Users bolt valves and small devices on top of a robot's forearm. At the rear mounting place they need a hard, level landing that protects the painted aluminium casting. The datum is the elbow axis in the arm's middle plane: x forward, y to the left, z up.

What it must do:
- Carry 150 N, half of the equipment's weight.
- Sit on a milled surface at z = 338. This is a pad 24 mm wide round x = 181, from y = −39, which runs into the top of a belt case (x = 120 to 188, y = 56 to 206). Devices may rest on both.
- Use two M6 threads in the pad, at x = 181, y = ±25. Users put longer screws through the same holes, and the landing must stay flat when they are unused.
- Leave free a plate that begins behind x = 120 and is taken off for service.

200 a year are needed.

This is a flat piece of S235, laser-cut, drilled and countersunk. Steel takes the marks of brackets that are changed often, and spares the casting.

Five millimetres of thickness comes from the screws, not the load. Flush M6 heads need a 13.5 mm countersink, which is 3.45 mm deep over a 6.6 mm hole, so about 1.5 mm of straight hole is left under it. The 150 N goes straight down into the milled surface and hardly stresses the sheet.

The outline follows that surface. A strip 24 mm wide with a rounded end covers the pad and carries both holes, 50 mm apart. It then widens to a field 65 mm long in x and 146 mm in y over the belt case. The field's rear edge is at x = 121, 1 mm ahead of the service plate, so that plate comes off with the landing still in place.

The part in CadQuery (millimetres):

```python
"""Rear bar."""

import cadquery as cq

FOREARM_RISE = 190
M6_CLEAR = 6.6
BAR_THICK = 5
PLATE_X = 120
CASE = (56, 206, -132, 148)  # the belt case across the forearm: u0, u1, v0, v1
CASE_FRONT = 188
PAD_TOP = FOREARM_RISE + CASE[3]
REAR_BAR_X = 181
BAR_PITCH = 50

# Each corner as x, y, radius
CORNERS = [
    (REAR_BAR_X + 12, 50, 20),
    (CASE_FRONT - 2, 70, 20),
    (CASE_FRONT - 2, CASE[1] - 3, 5),
    (PLATE_X + 1, CASE[1] - 3, 2),
    (PLATE_X + 1, CASE[0] + 1, 2),
    (REAR_BAR_X - 12, CASE[0] + 1, 3),
]

# The plate, with its round end
bar = (
    cq.Workplane("XY", origin=(0, 0, PAD_TOP))
    .moveTo(REAR_BAR_X - 12, -27)
    .threePointArc((REAR_BAR_X, -39), (REAR_BAR_X + 12, -27))
    .polyline([(x, y) for x, y, _ in CORNERS], includeCurrent=True)
    .close()
    .extrude(BAR_THICK)
)
for x, y, radius in CORNERS:
    corner = cq.selectors.NearestToPointSelector((x, y, PAD_TOP + BAR_THICK / 2))
    bar = bar.edges(corner).fillet(radius)

# Countersunk screws
result = (
    bar.faces(">Z")
    .workplane(origin=(0, 0, 0))
    .pushPoints([(REAR_BAR_X, y * BAR_PITCH / 2) for y in (-1, 1)])
    .cskHole(M6_CLEAR, 13.5, 90)
)
```
